A platform with 5.5 kg on it must move 0.1 mm either way in x and y, without play or friction, inside a frame that is fixed at (±65, ±65) to M6 threads and by 4 mm dowels at (71, 55) and (-71, -55), all measured from the middle. One piezo actuator is fixed to the frame at (-56, -44) and pushes an intermediate member along x at (0, -44); a second stands on that member at the same point and pushes the platform's core along y at (0, 12), each with 255 N blocked and 0.94 N/µm. The core, 31.9 × 39.9 mm, is bonded in the middle; the platform above is an octagon 144 mm across and 4 mm thick, and two position sensors, 8 × 20 × 6 mm, must sit on the frame, facing the core from +x and +y. Two 3 mm pins at (18, 22) and (-18, -22) place the platform, which has 4.4 mm holes at (57, -45) and (-57, 45) for 4 mm stop pins. A 2 mm cover closes the underside, held by M2.5 screws at (±66, 0) and (0, ±66). The frame's +x side takes an M8 cable gland at y = -49, a 3 mm vacuum hose at y = -58 and an M4 earth screw at y = -33, at heights of 7.5, 10 and 9 mm above the underside. Twenty are needed a year, for indoor use.

Leaves bend without play or friction, so frame, ring and hub are one piece of 6061-T6. The ring hangs on four leaves that give way along x, and the hub hangs in the ring on four that give way along y.

The leaves are 0.8 mm thick. The shorter ones are 26 mm long, 21.6 mm between fillets, and see 35 MPa at 0.1 mm. They stay soft beside the actuators' 0.94 N/µm, so little stroke is lost.

I mill the slots. A cavity from below leaves a web only 11 mm high, which a 4 mm cutter reaches easily, and the slots are at least 5 mm wide. The cavity also houses the actuators, and its roof and walls seat the sensors.

The hub stands 0.5 mm above the web, so the platform touches nothing else. Holes for two pins in the frame provide a hard stop.

CAD program (CadQuery, mm):

```python
"""Flexure body."""

import math

import cadquery as cq

FINE = {12: 0.5, 14: 1.5}
PITCH = {2: 0.4, 2.5: 0.45, 3: 0.5, 4: 0.7, 5: 0.8, 6: 1, 8: 1.25, **FINE}
CLEAR = {2: 2.4, 2.5: 2.9, 3: 3.4, 4: 4.5, 5: 5.5, 6: 6.6}
SINK = {2.5: 5.3, 3: 6, 4: 7.5, 5: 9.5, 6: 11}
DOWEL_IN = 6
DOWEL_TIGHT, DOWEL_SLIP = 3.98, 4.03
PIN_SLIP = 3.03
PIEZO = 156
PIEZO_H = 28
PIEZO_CORNER = 11
PIEZO_BOLT = 65
PIEZO_SINK = 12
PLATFORM = 144
PLATFORM_CORNER = 29
PLATFORM_T = 4
CUT_LINE = 0.6
HUB_TOP = PIEZO_H - PLATFORM_T
WEB_LOW = 12.5
WEB_TOP = 23.5
CAVITY = 124
CAVITY_CORNER = 10
PIEZO_COVER_SCREW = 66
PIEZO_RECESS = 2.5  # deeper than its cover is thick, so the stage stands on its frame alone
LEAF_T, SLOT_R = 0.8, 2.2
RING, RING_INSIDE, HUB, APERTURE = (38, 49), (30, 39), (22, 26), (32, 40)
OUTER_LEAF, INNER_LEAF = (45, 8, 45), (33, 4, 30)  # place, root and end
SCREW_SEAT = 19.5
ACTUATOR_L = 56
ACTUATOR_HOLE = 3.5
ACTUATOR_Y = -44
SENSOR = (8, 20, 6)
SENSOR_SCREW = 7
SENSOR_ASIDE = 10
STOP_PIN = (57, -45)
HUB_PIN = (18, 22)
PIEZO_DOWEL = (71, 55)
VACUUM_IN = (-58, 10)
GLAND_AT = (-49, 7.5)
EARTH_AT = (-33, 9)
SIDES = (1, -1)


def four(x, y):
    return [(a * x, b * y) for a in SIDES for b in SIDES]


def diagonal(x, y):
    return [(x, y), (-x, -y)]


def level(z):
    return cq.Workplane("XY", origin=(0, 0, z))


PIEZO_COVER_SCREWS = diagonal(PIEZO_COVER_SCREW, 0) + diagonal(0, PIEZO_COVER_SCREW)
RING_SCREWS = [(side * ACTUATOR_HOLE, ACTUATOR_Y) for side in SIDES]
FRAME_SCREWS = [(-ACTUATOR_L, ACTUATOR_Y + side * ACTUATOR_HOLE) for side in SIDES]
SENSOR_SEAT = CAVITY / 2 - SENSOR[0] / 2
SENSOR_SCREWS = [(SENSOR_SEAT, SENSOR_ASIDE + side * SENSOR_SCREW) for side in SIDES]
SENSOR_SCREWS += [(side * SENSOR_SCREW, SENSOR_SEAT) for side in SIDES]


def tap(plane, points, size, depth, pitches=3):
    """A blind thread; the core hole runs so many pitches deeper."""
    core = depth + math.copysign(pitches * PITCH[size], depth)
    thread = plane.pushPoints(points).circle(size / 2).extrude(depth)
    return thread.union(plane.pushPoints(points).circle((size - PITCH[size]) / 2).extrude(core))


def octagon(size, corner):
    a, b = size / 2, size / 2 - corner
    return [(a, -b), (a, b), (b, a), (-b, a), (-a, b), (-a, -b), (-b, -a), (b, -a)]


def prism(z, points, height, radius=0):
    solid = level(z).polyline(points).close().extrude(height)
    return solid.edges("|Z").fillet(radius) if radius else solid


def flexure_slots():
    """The cuts that free the middle ring from the frame, and the hub from the ring; each hangs on four leaves."""
    (x, x_root, x_end), (y, y_root, y_end) = OUTER_LEAF, INNER_LEAF
    slots = (
        cq.Sketch()
        .rect(2 * (x + 6), 2 * x_end)
        .rect(2 * x - LEAF_T, 2 * RING[1] + 10)
        .rect(2 * RING[0], 2 * RING[1], mode="s")
        .rect(2 * x, 2 * x_root, mode="s")
        .push(diagonal(x, 0))
        .rect(LEAF_T, 2 * x_end, mode="s")
        .reset()
        .rect(2 * RING_INSIDE[0], 2 * RING_INSIDE[1])
        .rect(2 * HUB[0], 2 * HUB[1], mode="s")
        .rect(2 * y_root, 2 * y, mode="s")
        .push(diagonal(0, y))
        .rect(2 * y_end, LEAF_T, mode="s")
        .reset()
        .clean()
    )
    return cq.Workplane("XY").placeSketch(slots).extrude(PIEZO_H).edges("|Z").fillet(SLOT_R)


recess = octagon(PLATFORM + 2 * CUT_LINE, PLATFORM_CORNER + CUT_LINE / 2)
side_face = cq.Workplane("YZ", origin=(PIEZO / 2, 0, 0))

body = (
    prism(0, octagon(PIEZO, PIEZO_CORNER), PIEZO_H)
    .cut(prism(WEB_TOP, recess, PIEZO_H, 6))
    .union(level(WEB_TOP).rect(2 * HUB[0], 2 * HUB[1]).extrude(HUB_TOP - WEB_TOP))
    .cut(prism(0, recess, PIEZO_RECESS, 6))
    .cut(prism(0, octagon(CAVITY, CAVITY_CORNER), WEB_LOW, 4.2))  # its floor and walls are the probes' seats
    .cut(tap(level(WEB_LOW), SENSOR_SCREWS, 2.5, 7))
    .cut(flexure_slots())
    .cut(level(0).rect(*APERTURE).extrude(PIEZO_H).edges("|Z").fillet(5.5))
)

body = (
    body.copyWorkplane(level(PIEZO_H))
    .pushPoints(four(PIEZO_BOLT, PIEZO_BOLT))
    .cboreHole(CLEAR[6], PIEZO_SINK, 6.5)
    .copyWorkplane(level(WEB_TOP))
    .pushPoints(RING_SCREWS)
    .cboreHole(CLEAR[3], SINK[3], WEB_TOP - SCREW_SEAT)
    .copyWorkplane(level(WEB_TOP))
    .pushPoints(FRAME_SCREWS)
    .hole(3, WEB_TOP - WEB_LOW)
    .cut(tap(level(PIEZO_RECESS), PIEZO_COVER_SCREWS, 2.5, 6.5))
    .copyWorkplane(level(WEB_TOP))
    .pushPoints(diagonal(*STOP_PIN))
    .hole(DOWEL_TIGHT, DOWEL_IN + 2.5)
    .copyWorkplane(level(HUB_TOP))
    .pushPoints(diagonal(*HUB_PIN))
    .hole(PIN_SLIP, 6)
    .cut(level(0).pushPoints(diagonal(*PIEZO_DOWEL)).circle(DOWEL_SLIP / 2).extrude(6))
    .copyWorkplane(side_face)
    .pushPoints([GLAND_AT])
    .hole(8, 20)
    .copyWorkplane(side_face)
    .pushPoints([VACUUM_IN])
    .hole(3.2, 26)
    .cut(tap(side_face, [EARTH_AT], 4, -9))
)

result = body
```
